This frame carries three legs of a walking robot and turns them about a servo's upright axis.

Datum: the axis at the servo's mid-height; x points outboard.
- Horn above: face at z = 21 mm, four M2 threads on a 16 mm circle, on the x and y axes.
- Servo's underside: z = −19. A fixed 7.9 mm bush reaches down to z = −24.2, where its flange begins.
- The servo's corners sweep a 16.4 mm radius; swing ±25°.
- Leg brackets seat on a flat face at x = 26, held by 2.2 mm screws from inside at y = ±8, z = ±16. The brackets' sides are 25.6 mm apart.
- A board mount sits on top at z = 24, with M2 screws at x = 16, y = ±8. It also goes under the horn screw at x = −8.
- Load: 7.4 N upward, plus 10 N sideways at each bearing.
- Two a year.

A horn on one side and a bush on the other ask for a C-shaped frame. It has two 3 mm ears and a 3 mm back, is 25 mm wide, and fits between the brackets with 0.3 mm a side. It is printed solid in ABS, standing on its back.

The upper ear may carry the whole 7.4 N. Where the corner gusset begins, 17 mm of width is left beside a window, and the bending stress is about 7.4 × 20.5 / 25.5 = 6 MPa. That pulls across the printed layers, which is why the frame is solid.

The lower ear has a 1.8 mm hub round its bore. It makes the bearing 4.8 mm long and stops 0.2 mm short of the servo. The bore is reamed in line with the horn's holes.

Three horn screws are counterbored 1 mm. The fourth is left flat for the board mount. Nut pockets inside the upper ear hold the mount's nuts. The back also has a grid of spare holes.

The part in CadQuery (millimetres):

```python
"""Yoke."""

import math

import cadquery as cq

M2_CLEAR = 2.2
M2_NUT_AF, M2_NUT_H = 4, 1.6
NUT_PLAY = 0.25  # across the flats of a printed pocket
SERVO_CROWN = 19
HORN_PCD = 16
LINK_BORE = 8
END_PLAY = 0.2
EDGE_BREAK, LEAD_IN = 0.3, 0.5
LINK_MOUTH = LINK_BORE + 2 * EDGE_BREAK
FRAME_W = 25
YOKE_BACK, YOKE_HALF, YOKE_T = 26, 24, 3
YOKE_NOSE_R, YOKE_FULL_X = 11.5, 9
YOKE_HUB_D = 12
YOKE_GUSSET, YOKE_WINDOW = 2.5, (YOKE_T + 2.5, 8, YOKE_T + 2.5)
YOKE_GRID = 8
HORN_RECESS_D, HORN_RECESS = 4.2, 1
BRACKET_SCREW_Y, BRACKET_SCREW_Z = YOKE_GRID, 2 * YOKE_GRID
BRACKET_SCREW_HOLE, BRACKET_SCREW_SINK = 2.6, 0.4
MOUNT_SCREW_X, MOUNT_SCREW_Y = 2 * YOKE_GRID, YOKE_GRID
SIDES = (1, -1)
HORN_HOLES = [(HORN_PCD / 2 * c, HORN_PCD / 2 * s) for c, s in ((1, 0), (0, 1), (0, -1), (-1, 0))]
*SUNK_HOLES, NOSE_HOLE = HORN_HOLES


def across_corners(across_flats):
    return across_flats / math.cos(math.pi / 6)


def nut_pocket(across_flats, depth):
    """The room for a nut, from its mouth at z = 0 upward, with a lead-in."""
    width = across_flats + NUT_PLAY
    lead_in = (
        cq.Workplane("XY")
        .polygon(6, across_corners(width + 2 * EDGE_BREAK))
        .workplane(offset=EDGE_BREAK)
        .polygon(6, across_corners(width))
        .loft()
    )
    seat = (
        cq.Workplane("XY", origin=(0, 0, EDGE_BREAK))
        .polygon(6, across_corners(width))
        .extrude(depth - EDGE_BREAK)
    )
    return lead_in.union(seat)


inner_x, inner_z, pocket = YOKE_BACK - YOKE_T, YOKE_HALF - YOKE_T, nut_pocket(M2_NUT_AF, M2_NUT_H)

yoke = (
    cq.Workplane("XY")
    .moveTo(0, YOKE_NOSE_R)
    .lineTo(YOKE_FULL_X, FRAME_W / 2)
    .lineTo(YOKE_BACK, FRAME_W / 2)
    .lineTo(YOKE_BACK, -FRAME_W / 2)
    .lineTo(YOKE_FULL_X, -FRAME_W / 2)
    .lineTo(0, -YOKE_NOSE_R)
    .threePointArc((-YOKE_NOSE_R, 0), (0, YOKE_NOSE_R))
    .close()
    .extrude(YOKE_HALF, both=True)
    .faces(">X")
    .edges("|Y")
    .chamfer(0.5)
)

half = [
    (-YOKE_NOSE_R - 1, inner_z + 2 * LEAD_IN),
    (1 - YOKE_NOSE_R, inner_z),
    (inner_x - YOKE_GUSSET, inner_z),
    (inner_x, inner_z - YOKE_GUSSET),
]
yoke = yoke.cut(
    cq.Workplane("XZ")
    .polyline(half + [(x, -z) for x, z in reversed(half)])
    .close()
    .extrude(FRAME_W, both=True)
)

# hub that keeps the ear off the servo's back
rise = inner_z - SERVO_CROWN - END_PLAY
yoke = yoke.union(
    cq.Workplane(obj=cq.Solid.makeCone(YOKE_HUB_D / 2 + rise, YOKE_HUB_D / 2, rise, pnt=cq.Vector(0, 0, -inner_z)))
)

yoke = (
    yoke.copyWorkplane(cq.Workplane("YX", origin=(0, 0, -YOKE_HALF)))
    .pushPoints([(0, 0)])
    .cskHole(LINK_BORE, LINK_MOUTH, 90)
)

yoke = (
    yoke.copyWorkplane(cq.Workplane("XY", origin=(0, 0, YOKE_HALF)))
    .pushPoints(SUNK_HOLES)
    .cboreHole(M2_CLEAR, HORN_RECESS_D, HORN_RECESS, YOKE_T)
    .pushPoints([NOSE_HOLE])  # left flat for the board mount's prop
    .hole(M2_CLEAR, YOKE_T)
    .pushPoints([(MOUNT_SCREW_X, s * MOUNT_SCREW_Y) for s in SIDES])
    .hole(M2_CLEAR)
)

for s in SIDES:
    yoke = yoke.cut(pocket.translate((MOUNT_SCREW_X, s * MOUNT_SCREW_Y, inner_z)))
    yoke = yoke.cut(
        cq.Workplane("XY")
        .box(*YOKE_WINDOW)
        .translate((YOKE_BACK - YOKE_WINDOW[0] / 2, 0, s * (YOKE_HALF - YOKE_WINDOW[2] / 2)))
    )

yoke = (
    yoke.copyWorkplane(cq.Workplane("ZY", origin=(inner_x, 0, 0)))
    .rarray(2 * BRACKET_SCREW_Z, 2 * BRACKET_SCREW_Y, 2, 2)
    .cboreHole(BRACKET_SCREW_HOLE, 2 * 2.4, BRACKET_SCREW_SINK, YOKE_T)
    .rarray(YOKE_GRID, 2 * YOKE_GRID, 3, 2)
    .hole(M2_CLEAR, YOKE_T)
    .pushPoints([(0, 0)])
    .hole(LINK_BORE, YOKE_T)
)

result = yoke
```
